- Sits in a friction pivot that holds a cart's display, or its camera, at any tilt. It passes spring force to a friction lining and must not turn against the fork's cheek.
- Datum: the pivot's axis at the lining's face, z toward the cheek.
- M8 bolt on the axis. Lining: 8.2 mm bore, 22 mm outside.
- A sleeve of 12 mm outside diameter presses from the other side with up to 965 N.
- The cheek lies from z = 2 to 4.66. It has a slot 8.2 mm wide, from 12 to 21 mm below the axis.
- Friction torque on this face: up to 2.4 N m.
- Indoors; nobody greases it. 600 a year.

Between lining and cheek there are 2 mm. A disc of 1.52 mm stainless 304 fits and leaves 0.48 mm, so the springs press on the lining and never on the cheek. The disc is 22 mm across like the lining, with an 8.2 mm bore.

Outside the 12 mm sleeve it overhangs by 5 mm. The lining pushes back with 965 / 327 = 3 MPa, which bends the disc to about 150 MPa, under the 210 MPa yield.

A finger 8 mm wide is bent up at 13 mm from the axis and reaches z = 8, right through the cheek's slot. It takes 2.4 / 0.0138 = 174 N across its width, about 36 MPa of bending at its root. The cheek's middle is 2.57 mm above the disc's, so the force also twists the flat root with 174 x 2.57 = 447 N mm: 83 MPa of shear, 104 MPa with the direct shear, under the 210 / 1.73 = 121 MPa at which it yields. With 0.2 mm of play in the slot the disc can turn by 0.8° before it holds. Laser cutting and one bend make it; stainless needs no coating that could rub off on the lining.

CAD program (CadQuery, mm):

```python
"""Pressure plate."""

import cadquery as cq

THIN = 1.52
BEND = 1.6  # inside radius
FRICTION_D = 22
PIVOT_BORE = 8.2
FINGER_W = 8
FINGER_R = 13
FINGER_L = 8

# its face lies on the lining, z = 0; y points up
plate = cq.Workplane("XY").circle(FRICTION_D / 2).extrude(THIN)

finger = (
    cq.Workplane("YZ")
    .moveTo(0, 0)
    .lineTo(-FINGER_R + BEND, 0)
    .tangentArcPoint((-FINGER_R - THIN, THIN + BEND), relative=False)
    .lineTo(-FINGER_R - THIN, FINGER_L)
    .lineTo(-FINGER_R, FINGER_L)
    .lineTo(-FINGER_R, THIN + BEND)
    .tangentArcPoint((-FINGER_R + BEND, THIN), relative=False)
    .lineTo(0, THIN)
    .close()
    .extrude(FINGER_W / 2, both=True)
)

result = (
    plate.union(finger)
    .faces("<Z")
    .workplane(origin=(0, 0, 0))
    .hole(PIVOT_BORE)
)
```
